Cables climb an open channel in the outer face of a machine's upright, and this cover closes it. The upright is of anodised aluminium and 541 mm long. Its channel is 69 mm wide at the mouth, with a groove along each edge, 2 mm wide; the groove bottoms are 74 mm apart. End caps close the upright above and below once the cover is in. It has to come out for work on the cables with only the top cap removed, and must stay in when knocked by hand. It carries no other load and is seen from the side of the machine, indoors. Yearly need: 600.

The grooves can hold the cover along its whole length, so it needs no holes or screws. It is a flat strip that slides in from the top, and the caps keep it there.

At 73 mm wide it has 1 mm of play between the groove bottoms. Pushed fully to one side, it still reaches 1.5 mm behind the other lip, so a knock cannot free it. A thickness of 1.5 mm leaves 0.5 mm in the groove for the anodised coating and a slight bow. The length is 540.5 mm, so the caps close on the upright and not on the strip. Corners of 1 mm radius help it to start in the grooves.

It is laser-cut from 5052 sheet, which needs no tool, and anodised to match an aluminium upright.

CAD program (build123d, mm):

```python
"""Column strip."""

from build123d import *

FOOT_H = 15
SHEET = 2
BRIDGE_TOP = 560
COLUMN_Z = FOOT_H + SHEET
COLUMN_L = BRIDGE_TOP - SHEET - COLUMN_Z


def pair(span, at=0):
    return [at - span / 2, at + span / 2]


def outline(points, mode=Mode.ADD):
    area = sum(a[0] * b[1] - a[1] * b[0] for a, b in zip(points, [*points[1:], points[0]]))
    Polygon(*(points if area > 0 else points[::-1]), align=None, mode=mode)


def slab(points, plane, thickness, r=0, mode=Mode.ADD):
    """An outline on a plane, its corners rounded by r, extruded along the plane's normal."""
    with BuildSketch(plane, mode=Mode.PRIVATE) as shape:
        outline(points)
        if r:
            fillet(shape.vertices(), r)
    extrude(shape.sketch, thickness, dir=plane.z_dir, mode=mode)


def corners(u0, u1, v0, v1):
    return [(u0, v0), (u1, v0), (u1, v1), (u0, v1)]


with BuildPart() as p:
    slab(corners(*pair(73), 0, COLUMN_L - 0.5), Plane.XY, 1.5, 1)

result = p.part
```
